Six small gears a year are needed for the reductions inside two robot wheels, three in each, running between a brass sun of 12 teeth and a printed resin ring of 78, both of module 0.7 and 20 degrees. Each turns on a fixed 3 mm steel pin 15.75 mm from the wheel's axis, in a space 7.2 mm wide between a plastic shield and a steel plate; the sun's profile is shifted by +0.3 module and its face is 6.7 mm wide. The wheel turns at up to 150 rpm with at most 0.6 N m, shared by the three, in light grease and behind a dust seal.

The tooth count follows from the neighbours: (78 - 12)/2 = 33. The sun is shifted by +0.3, so this gear takes -0.3, and the centre distance stays at 0.7 × 45/2 = 15.75 mm.

At peak torque each tooth carries 0.6/0.0273/3 = 7.3 N. Across a 6.5 mm face that is roughly 7.3/(6.5 × 0.7 × 0.3) = 5 MPa, so plastic is strong enough. Acetal runs quietly on brass and resin, and needs no bush on a steel pin.

The blank is turned and reamed from rod in one chucking, then hobbed on its bore, so the teeth run true to the pin. The 3.1 mm bore leaves 0.1 mm of play. The teeth are thinned by 0.14 mm for backlash, and the width leaves 0.7 mm of float in the space. One end of the bore has a 0.3 mm chamfer to start it on the pin.

The part in CadQuery (millimetres):

```python
"""Planet gear."""

import math
import cadquery as cq

MODULE = 0.7
PLANET_TEETH = 33
SHIFT = 0.3
ADDENDUM = 0.9
PLANET_BACKLASH = 0.14
PLANET_W = 6.5
PLANET_BORE = 3.1
GEAR_LEAD_IN = 0.3


def gear_face(teeth, shift, thinner, dedendum=1.25, addendum=ADDENDUM):
    """Involute teeth of 20 degrees, one centred on +x."""
    pressure, pitch_r = math.radians(20), MODULE * teeth / 2
    base_r = pitch_r * math.cos(pressure)
    root_r, tip_r = pitch_r + MODULE * (shift - dedendum), pitch_r + MODULE * (shift + addendum)
    thickness = MODULE * (math.pi / 2 + 2 * shift * math.tan(pressure)) - thinner
    start_r = max(root_r, base_r)
    mid_r = (start_r + tip_r) / 2

    def involute(angle):
        return math.tan(angle) - angle

    def half(r):
        return thickness / (2 * pitch_r) + involute(pressure) - involute(math.acos(min(base_r / r, 1)))

    def point(r, way, n):
        angle = 2 * math.pi * n / teeth + way * half(r)
        return (r * math.cos(angle), r * math.sin(angle))

    face = cq.Workplane("XY").moveTo(*point(root_r, -1, 0))
    for k in range(teeth):
        if k > 0:
            face = face.lineTo(*point(root_r, -1, k))
        if root_r < base_r:
            face = face.lineTo(*point(base_r, -1, k))
        face = (
            face.threePointArc(point(mid_r, -1, k), point(tip_r, -1, k))
            .lineTo(*point(tip_r, 1, k))
            .threePointArc(point(mid_r, 1, k), point(start_r, 1, k))
        )
        if root_r < base_r:
            face = face.lineTo(*point(root_r, 1, k))
    return face.close()


planet = (
    gear_face(PLANET_TEETH, -SHIFT, PLANET_BACKLASH)
    .extrude(PLANET_W)
    .faces(">Z")
    .workplane(origin=(0, 0, 0))
    .hole(PLANET_BORE)
    .edges(cq.selectors.NearestToPointSelector((0, 0, PLANET_W)))
    .chamfer(GEAR_LEAD_IN)
)

result = planet
```
